A drone's tail comes off for transport where two carbon tubes meet in each boom. Design the piece that joins them: 240 a year. Both tubes have a bore 13 mm wide and 23 high, with 1 mm corner radii. Take the joint as x 0, aft positive. The rear tube slopes down by 2.9° from there. One side of the joint is permanent and the front side must slide apart by hand. An M4 screw comes up through the front tube's lower wall at x -26 and locks it. At 3 g the joint carries 26 N m of vertical bending. Either tube has at least 100 mm of free bore. It will be taken apart in fields, with dust about, and hangs far behind the balance point, so mass hurts.

The joint needs a close-fitting bar with a bend in the middle. I mill it from 7075-T6, whose hardness helps a joint that is slid apart in dust, and anodise it.

The section is 12.9 x 22.9 mm, 0.1 mm under the bore. It reaches 65 mm each way, and the rear half follows the 2.9° slope and is glued in. Long edges have 1 mm chamfers to clear the tubes' round corners. At the ends, 3 mm radii above and below help it find the front tube.

Four 15 mm cross holes, at -52, 14, 33 and 52, take out about 25 g. At a hole the section modulus is still about 790 mm³, so 26 N m gives 33 MPa. There is plenty in hand, and the size is set by the bore, not by strength. The M4 thread runs vertically right through at x -26, clear of the holes.

CAD program (OpenSCAD, mm):

```openscad
// Spigot. X aft from the joint, Y up, Z across. Only BOOM_END and SPIGOT_SCREW_X count x from the aircraft's nose.

$fn = 96;
eps = 0.1;

SLIDE = 0.1;
BOOM_END = 1421;
TUBE = [15, 25];
TUBE_WALL = 1;
SPIGOT_REACH = 65;
SPIGOT_EDGE = 1;
SPIGOT_ROUND = 3;
SPIGOT_SCREW_X = 1395;
SPIGOT_HOLES = [-52, 14, 33, 52];
SPIGOT_HOLE_D = 15;
TAIL_SLOPE = 2.9;

SPIGOT = [for (size = TUBE) size - 2 * TUBE_WALL - SLIDE];
half = SPIGOT[1] / 2;

// A point of the spigot's side; aft of the joint it follows the tail boom down.
function spigot_point(along, high = 0) =
    let (a = along > 0 ? -TAIL_SLOPE : 0)
    [along * cos(a) - high * sin(a), along * sin(a) + high * cos(a)];

// A rounded end corner, counterclockwise from the angle start.
function corner(end, side, start, inset) =
    let (steps = $fn / 4, r = SPIGOT_ROUND - inset)
    [for (i = [0:steps])
        let (a = start + 90 * i / steps)
        spigot_point(end * (SPIGOT_REACH - SPIGOT_ROUND) + r * cos(a),
                     side * (half - SPIGOT_ROUND) + r * sin(a))];

// The side's outline, moved inwards by inset.
function outline(inset = 0) =
    let (high = half - inset, knee = high * tan(TAIL_SLOPE / 2))
    concat(
        corner(-1, -1, 180, inset),
        [[-knee, -high]],
        corner(1, -1, 270, inset),
        corner(1, 1, 0, inset),
        [[knee, high]],
        corner(-1, 1, 90, inset)
    );

module body() {
    z = SPIGOT[0] / 2;
    // clear of the tube's round corners
    layers = [[-z, SPIGOT_EDGE], [-z + SPIGOT_EDGE, 0], [z - SPIGOT_EDGE, 0], [z, SPIGOT_EDGE]];
    n = len(outline());
    top = (len(layers) - 1) * n;
    polyhedron(
        points = [for (l = layers) for (p = outline(l[1])) [p[0], p[1], l[0]]],
        faces = concat(
            [[for (i = [0:n - 1]) i]],
            [[for (i = [n - 1:-1:0]) top + i]],
            [for (l = [0:len(layers) - 2]) for (i = [0:n - 1])
                let (a = l * n + i, b = l * n + (i + 1) % n)
                for (triangle = [[a, a + n, b + n], [a, b + n, b]]) triangle]
        ),
        convexity = 4
    );
}

difference() {
    body();
    for (x = SPIGOT_HOLES)
        translate(spigot_point(x))
            cylinder(d = SPIGOT_HOLE_D, h = SPIGOT[0] + 2 * eps, center = true);
    translate([SPIGOT_SCREW_X - BOOM_END, 0, 0])
        rotate([90, 0, 0])
            cylinder(r = 2, h = SPIGOT[1] + 2 * eps, center = true); // M4
}
```
